Design the plate that holds the read heads for the turntable's endless axis. It hangs under the motor in an aluminium housing; 40 a year.

Datum: the axis and the housing's downward seat, depths downward, angles counter-clockwise as seen from below. The seat lies in a 184.1 mm bore, with six M4 threads on Ø174 at 30°, 90° and so on, and a Ø4 pin at 135°, 5 mm proud. The stator ends 1 mm above the seat. Its six M5 screw heads, Ø8.5, on Ø150 at 0°, 60° and so on, come 4 mm below the seat.

A Ø114 hub turns in the middle and carries the encoder ring lower down. Two head brackets, 56 × 16 mm, need a face at 8 mm depth, centred 68 mm from the axis at 90° and 270°, each with M3 threads ±23 mm along its length.

A Ø6 pin at radius 70, 30°, reaches to 36 mm depth and holds the slip ring from turning. Range −40 to +60 °C. The heads must not shift.

The heads must keep their place on the axis from −40 to +60 °C, so the plate is 6061-T6 like the housing. Both grow alike, and the 0.1 mm fit of the 184 mm outside in its bore stays as it is.

It is a plain ring, turned from plate and drilled. The brackets' face sets the thickness at 8 mm, which also gives the slip ring's pin 8 mm of press fit in a hole 0.02 mm under size. The 122 mm bore clears the turning hub by 4 mm all round.

The stator's screw heads would foul a closed plate, so six 10 mm holes let them in. The plate therefore touches only the housing and never loads the motor.

The outside centres the plate, six M4 screws hold it, and the small pin only sets its angle, in a 4.1 mm hole. The bracket threads go right through.

The part in build123d (millimetres):

```python
"""Azimuth sensor plate. Piloted, pinned and screwed to the housing; it stands clear of the stator and of the stator's screws.
z = 0 lies on the housing's seat, and Z points down, so z is the depth."""

import math
from build123d import *

CLEARANCE = {3: 3.4, 4: 4.5, 5: 5.5, 6: 6.6, 10: 11}  # ISO 273 medium
COUNTERBORE = {3: 6.5, 5: 10, 6: 11}
EDGE = 0.5
PIN_D = 4
PRESS = 0.02  # the hole that a pin or bush is pressed into is so much under size
CLOCKING_PLAY = 0.1  # the outside centres the plate, and the pin only clocks it
CLOCKING_D = PIN_D + CLOCKING_PLAY
BRACKET_R = 68
BRACKET_SCREW_X = 23
PLATE_T = 8
AZ_MOTOR = dict(outside=160, gap=120, bore=92, length=40, stack=28, stator_pcd=150, rotor_pcd=104, screw=4)
AZ_PLATE_D = 184
AZ_PLATE_BORE = 122
AZ_PLATE_PCD = 174
AZ_PLATE_PIN_ANGLE = 135
TAB_ANGLE = 30
TAB_PIN_R = 70
TAB_PIN_D = 6
DOWN = (Align.CENTER, Align.CENTER, Align.MAX)
FLIP = Rot(180, 0, 0)


def polar(radius, angle):
    return radius * math.cos(math.radians(angle)), radius * math.sin(math.radians(angle))


def bolt_circle(pcd, count, z=0, start=0, under=False):
    """Places on a pitch circle, looking up from a face at z, or down from it."""
    return [Pos(*polar(pcd / 2, start + 360 * k / count), z) * (FLIP if under else Pos()) for k in range(count)]


def half_section(*points):
    """The half section of a turned piece, from its corners: (diameter, z) or (diameter, z, chamfer)."""
    with BuildSketch(Plane.XZ) as section:
        with BuildLine():
            Polyline(*[(p[0] / 2, p[1]) for p in points], close=True)
        make_face()
        for d, z, size in (p for p in points if len(p) == 3):
            chamfer(section.vertices().sort_by_distance((d / 2, z, 0))[0], size)
    return section.sketch


def ring_section(bore, outside, length, edge=EDGE):
    return half_section((bore, 0, edge), (outside, 0, edge), (outside, length, edge), (bore, length, edge))


def plain_holes(places, d, depth):
    with Locations(*places):
        Cylinder(d / 2, depth, align=DOWN, mode=Mode.SUBTRACT)


def screw_holes(places, d, depth, sink=0):
    """Clearance holes; with sink, counterbored so deep."""
    plain_holes(places, CLEARANCE[d], depth)
    if sink:
        plain_holes(places, COUNTERBORE[d], sink)


def head_stations(z):
    return [Rot(0, 0, angle) * Pos(0, BRACKET_R, z) for angle in (0, 180)]


def pairs(stations, x, z=0, under=False):
    return [station * Pos(i * x, 0, z) * (FLIP if under else Pos()) for station in stations for i in (-1, 1)]


with BuildPart() as plate:
    revolve(ring_section(AZ_PLATE_BORE, AZ_PLATE_D, PLATE_T), Axis.Z)
    screw_holes(bolt_circle(AZ_PLATE_PCD, 6, PLATE_T, 30), 4, PLATE_T)
    plain_holes(bolt_circle(AZ_PLATE_PCD, 1, PLATE_T, AZ_PLATE_PIN_ANGLE), CLOCKING_D, PLATE_T)
    plain_holes(bolt_circle(AZ_MOTOR["stator_pcd"], 6, PLATE_T), COUNTERBORE[5], PLATE_T)
    plain_holes(pairs(head_stations(PLATE_T), BRACKET_SCREW_X), 3, PLATE_T)
    plain_holes(bolt_circle(2 * TAB_PIN_R, 1, PLATE_T, TAB_ANGLE), TAB_PIN_D - PRESS, PLATE_T)

result = plate.part
```
